- An upright cross-wall in a small greenhouse robot. With another wall 169 mm ahead of it, it carries the foot of the robot's arm.
- Datum: the floor pan's upper face, on the centreline.
- Below: the pan, with M4 screws coming up 55 mm to each side. The pan's sides rise outward at 65° from 78 mm off centre.
- Above: the deck's underside at 88 mm. Three M4 screws come down through it at 0 and ±45 mm, and reach 10 mm into the wall.
- Load: the arm's 36 N m, fore and aft or sideways. That is 213 N up or down on the row of three, or about 200 N on one outer screw.
- A 4 mm servo lead must pass through, 30 mm left of centre and 46 mm up.
- Damp air.
- 20 a year.

The load stays in the wall's own plane, so a flat plate on edge does the job. I laser-cut it from 8 mm 6061-T6. The thickness comes from the threads: an M4 in the edge leaves 2 mm of metal on each side.

The plate is 88 mm high, 148 mm wide at the bottom and 216 at the top, which keeps it inside the pan's sloping sides. Two windows lighten it and let the servo lead through. Between them stands a 16 mm post, directly under the middle deck screw. The bar above the windows is 20 mm deep and the one below 18, so the edge threads, drilled about 12 mm deep, end in solid metal.

The five edge holes are drilled and tapped in a jig, since a laser can't reach them. Tumbling breaks the edges, and anodising protects the plate from the damp.

The part in CadQuery (millimetres):

```python
"""Mid bulkhead. Carries the arm's foot plate with the front bulkhead

Drawn flat: y is up, and the pan's upper face is at y = 122."""

import cadquery as cq

PAN_Z = 119
PAN_T = 3
PAN_HALF = 78
FLOOR_Z = PAN_Z + PAN_T
PLATE_T = 8
PAN_SCREW_X, DECK_SCREW_X = 55, 45
DECK_Z, SKIRT_T = 212, 2
UNDER_DECK = DECK_Z - SKIRT_T
PITCH = {4: 0.7}


def tapped(x, y, way, m, reach):
    """A thread for a screw whose tip goes so far in, up (way = 1) or down (way = -1) from the plate's edge."""
    d = m - PITCH[m]
    depth = reach + 3.2 * PITCH[m]
    tap_depth = reach + 1.6 * PITCH[m]
    points = [(0, -1), (m / 2, -1), (m / 2, tap_depth), (d / 2, tap_depth), (d / 2, depth), (0, depth + 0.3 * d)]
    return (
        cq.Workplane("XY", origin=(x, y, PLATE_T / 2))
        .polyline([(r, way * s) for r, s in points])
        .close()
        .revolve(360, (0, 0), (0, 1))
    )


edge = [
    (PAN_HALF - 4, FLOOR_Z),
    (PAN_HALF + 30, UNDER_DECK),
    (-PAN_HALF - 30, UNDER_DECK),
    (-PAN_HALF + 4, FLOOR_Z),
]
piece = cq.Workplane("XY").polyline(edge).close().extrude(PLATE_T).edges("|Z").fillet(4)

window = (
    cq.Workplane("XY")
    .polyline([(8, 140), (62, 140), (80, 190), (8, 190)])
    .close()
    .extrude(PLATE_T)
    .edges("|Z")
    .fillet(6)
)
piece = piece.cut(window).cut(window.mirror("YZ"))

for x in (-PAN_SCREW_X, PAN_SCREW_X):
    piece = piece.cut(tapped(x, FLOOR_Z, 1, 4, 9))
for x in (-DECK_SCREW_X, 0, DECK_SCREW_X):
    piece = piece.cut(tapped(x, UNDER_DECK, -1, 4, 10))

result = piece
```
